The aluminium floor of a riding field machine is only 3 mm thick and has drain slots, so it needs support between its two cross bearers. These are 30 mm square tubes with corners rounded to 4.5 mm, and their facing sides stand 305 mm apart; the floor lies on their tops. Each support is welded between them and must stay within their height. A person stepping down hard puts 2 kN on its middle. Under two of the eight supports, 242 mm from the rear bearer, an 8 mm plate is welded that steadies a boarding step. It gets wet and muddy, and 1,600 are used a year.

The support is a short beam between two welds. Taken as simply supported, 2 kN in the middle gives 2,000 x 305 / 4 = 153 N m.

A 30 x 30 x 2 mm square tube in S235, with its rounded corners, has a section modulus of about 1,860 mm3, so it sees 82 MPa. Using the bearers' own outside size brings its top level with theirs, and the floor lies flat without packing. The flat underside takes the step's plate.

It is sawn square to 305 mm and needs no holes or end preparation. At the bearers' rounded corners its top and bottom walls stand 0.8 to 4.5 mm off; a weld all round fills these gaps and keeps water out, and its top bead is dressed flush for the floor. At 1,600 a year, a single saw cut keeps it cheap.

CAD program (CadQuery, mm):

```python
"""Floor stringer."""

import cadquery as cq

BEARER, BEARER_X = 30, (815, 1150)  # the cross bearers' outside size, and where their middles lie along the machine


def box_tube(w, h, wall, length):
    """Hollow section along z, w in x and h in y."""
    outside = cq.Workplane("XY").rect(w, h).extrude(length).edges("|Z").fillet(1.5 * wall)
    inside = (
        cq.Workplane("XY")
        .rect(w - 2 * wall, h - 2 * wall)
        .extrude(length)
        .edges("|Z")
        .fillet(0.5 * wall)
    )
    return outside.cut(inside)


def make_floor_stringer():
    return box_tube(BEARER, BEARER, 2, BEARER_X[1] - BEARER_X[0] - BEARER)


result = make_floor_stringer()
```
